A robot's claw has two jaws that close on a tin. A servo turns one; this finger, at the front of the other jaw, takes the motion from it and passes it to the fingers behind.
- Datum: its pivot, x outward, y up.
- Pivot bearing: flanged, 3 x 10 x 4 mm, flange 1 thick.
- The driving jaw pivots at x = -24, ±0.2, and carries a gear sector: module 1.5, 20°, on a 16-tooth circle, its gaps 0.1 wider than nominal. The jaws must turn equally and never bind.
- Travel: 24° inward and 56° outward.
- Tin: barrel-shaped, 84 mm diameter at its belly and 82 at this finger, centred at (-12, -63), 0.5 kg, to be held from below as well as from the side.
- M3 pillars to the next finger at (22, -21.5) and (41.5, -55).
- Torque at the pivot: 0.95 N m at stall with both jaws on the tin, 1.9 N m if this jaw alone is blocked.
- 300 a year.

The finger is both gear and gripper, cut from one 2.66 mm sheet of 6061-T6. The laser cuts the outline with a plain sector; the bearing seat and the teeth are then milled in one set-up, so they run true to each other.

Seven tooth gaps span 135° from first to last, which covers the 80° of travel with over 20° spare at each end. Each gap is 0.1 wider than nominal. With the mating sector that makes 0.2 of backlash, and centres 0.2 too close use up 0.15 of it. With this jaw alone blocked the tooth load is 1.9 / 0.012 = 158 N, and 158 / (2.66 x 1.5 x 0.295) gives 134 MPa at the root, about half the alloy's yield of 276.

The gripping edge follows the 42 mm radius of the tin's belly and runs on to 27° below its middle, as on the fingers behind. The belly rests on the tips of the middle fingers; this edge stands about 1 mm clear of the tin and catches it if it tilts. Small round notches along it leave edges that bite.

CAD program (CadQuery, mm):

```python
"""Idle finger."""

from math import acos, cos, degrees, radians, sin, tan
import cadquery as cq


def polar(radius, angle, centre=(0, 0)):
    return (centre[0] + radius * cos(radians(angle)), centre[1] + radius * sin(radians(angle)))


FINGER_T = 2.66
CLEARANCE = {2.5: 2.9, 3: 3.4, 4: 4.5, 5: 5.5}
LEAD_IN = 0.3
RING_FIT = 0.01  # a ball bearing's seat, N7
F623 = (3, 10, 4, 5.6, 11.5, 1)
JAW_SEAT = F623[1] - RING_FIT
PIVOT_Y = 12
GRIP_R, GRIP_CENTRE, ROOT_R = 42, (-PIVOT_Y, -63), 10.5
FINGER_TIP = [(24.5, -80, 0), (28, -90, 1), (39.5, -86.5, 2), (46.5, -52, 4)]
FINGER_PILLARS = [(22, -21.5), (41.5, -55)]
MODULE, TEETH, BACKLASH = 1.5, 16, 0.2
TOOTH_STEP, TIP_R = 360 / TEETH, MODULE * (TEETH / 2 + 1)
IDLE_GAPS = [180 + TOOTH_STEP * k for k in range(-4, 3)]


def rounded(*corners):
    """A plate with a polygon of corners (x, y, radius)."""
    plate = cq.Workplane("XY").polyline([c[:2] for c in corners]).close().extrude(FINGER_T)
    for x, y, radius in corners:
        if radius:
            plate = plate.edges(cq.selectors.NearestToPointSelector((x, y, FINGER_T / 2))).fillet(radius)
    return plate


def tooth_gap():
    """One side of a tooth gap that lies on +x, from the root outward: the root's bottom, then the 20 degree involute
    at the base circle, a little outside the pitch circle and just past the tip circle."""
    pitch_r = MODULE * TEETH / 2
    base_r = pitch_r * cos(radians(20))
    involute = lambda r: degrees(tan(acos(base_r / r)) - acos(base_r / r))
    half = TOOTH_STEP / 4 + degrees(BACKLASH / 4 / pitch_r) - involute(pitch_r)
    return [(pitch_r - 1.25 * MODULE, 0)] + [polar(r, half + involute(r)) for r in (base_r, pitch_r + MODULE / 4, TIP_R + 0.2)]


def finger_blank(gaps):
    """A serrated finger with the root that reaches the pivot and the blank of a toothed sector."""
    upper = [(27.5, -9.5, 4), (8, 0, 0), (-6, -8, 0), (2, -24, 0)]
    grip = (
        cq.Workplane("XY", origin=(*GRIP_CENTRE, 0))
        .circle(GRIP_R)
        .extrude(FINGER_T)
        .polarArray(GRIP_R - 0.4, -20, 6.5, 14, fill=False)
        .circle(1.7)
        .extrude(FINGER_T)
    )
    root = cq.Workplane("XY").circle(ROOT_R).extrude(FINGER_T)
    sector = (
        cq.Workplane("XY")
        .lineTo(*polar(TIP_R, gaps[0]))
        .threePointArc(polar(TIP_R, (gaps[0] + gaps[-1]) / 2), polar(TIP_R, gaps[-1]))
        .close()
        .extrude(FINGER_T)
    )
    return rounded(*FINGER_TIP, *upper).cut(grip).union(root).union(sector)


def finger(gaps):
    root, *flank = tooth_gap()
    other = [(x, -y) for x, y in flank]
    gap = (
        cq.Workplane("XY")
        .moveTo(*other[0])
        .threePointArc(root, flank[0])
        .threePointArc(flank[1], flank[2])
        .lineTo(TIP_R + 1, 0)
        .lineTo(*other[2])
        .threePointArc(other[1], other[0])
        .close()
        .extrude(FINGER_T)
    )
    part = finger_blank(gaps).pushPoints(FINGER_PILLARS).circle(CLEARANCE[3] / 2).cutThruAll()
    for angle in gaps:
        part = part.cut(gap.rotate((0, 0, 0), (0, 0, 1), angle))
    return part


# A bored seat with its lead-in
seat = cq.Workplane("XY").circle(JAW_SEAT / 2).extrude(FINGER_T)
lead_in = cq.Workplane(obj=cq.Solid.makeCone(JAW_SEAT / 2 + LEAD_IN, JAW_SEAT / 2, LEAD_IN))

result = finger(IDLE_GAPS).cut(seat).cut(lead_in)
```
